- Presses three flat heaters, through a thin ribbed sheet, up against the stainless boiler plate of a vacuum pump.
- Datum: the pump's axis, 0° toward the side outlet. Heater runs lie at radii of 55, 95, 135 and 175 mm, each 12 mm wide.
- Nine M10 studs come down from the boiler plate: six at 155 mm radius (30°, then every 60°) and three at 75 mm (60°, 180°, 300°). They reach 40 mm below the ribbed sheet, and also carry nuts, insulation and a cover.
- Heater ends, Ø9, pass at 175 mm (9°, 129°, 249°) and 55 mm (30°, 150°, 270°). A Ø36 shield stands in the centre.
- It is fitted from below, past studs that reach inward to 195 mm radius.
- Load: about 8 kN a nut, from 16 N·m / (0.2 × 10 mm).
- The heaters may reach 550 °C. They give 6 kW, and the pump must be ready in 30 minutes.
- Yearly need: 200.

Nine nuts pull at points, but the heaters need pressure along their whole length. So this plate must be stiff, and I make it 12 mm thick. At 6 mm it would bend eight times as far, as stiffness goes with the cube of thickness.

The thickness costs warm-up time. The plate weighs 11 kg. It lies against the heaters, with insulation below, so it may come near their 550 °C, a rise of 530 K. That takes up to 11 × 500 × 530 / 6,000 = 486 s, or about 8 minutes, which 30 minutes can bear.

It is a flat disc, laser-cut from stainless 304. That expands like the boiler plate, degree for degree, but this plate runs hotter. At the very worst, with it at 550 °C and the boiler plate at 245 °C, the outer stud holes move 155 × 305 × 0.000019 = 0.9 mm further out than the studs, which is within their 1 mm of play.

Ø386 covers the outermost heater run by 12 mm and passes the studs in the skirt by 2 mm. The stud holes are 12 mm, with 1 mm of play a side. Heater ends get 14 mm holes and the shield 44 mm, so the plate slides up over all of them together.

The model, in build123d:

```python
"""Clamp plate."""

from math import cos, radians, sin
from build123d import *

HEATER_RS = (175, 135, 95, 55)
HEATER_ENDS = [(HEATER_RS[0], 9), (HEATER_RS[-1], 30)]
STUDS = [(155, 30), (155, 90), (75, 60)]
CLAMP_D = 386
CLAMP_T = 12
STUD_HOLE = 12
END_HOLE = 14
SWITCH_HOLE = 44
THIRDS = (0, 120, 240)


def polar(r, angle):
    return r * cos(radians(angle)), r * sin(radians(angle))


STUD_PLACES = [polar(r, a + third) for r, a in STUDS for third in THIRDS]
END_PLACES = [polar(r, a + third) for third in THIRDS for r, a in HEATER_ENDS]


def heater_holes(stud_hole):
    with BuildSketch() as holes:
        for places, d in ((STUD_PLACES, stud_hole), (END_PLACES, END_HOLE), ([(0, 0)], SWITCH_HOLE)):
            with Locations(*places):
                Circle(d / 2)
    return holes.sketch


thickness = CLAMP_T
stud_hole = STUD_HOLE

with BuildPart() as part:
    with BuildSketch():
        Circle(CLAMP_D / 2)
        add(heater_holes(stud_hole), mode=Mode.SUBTRACT)
    extrude(amount=thickness)

result = part.part
```
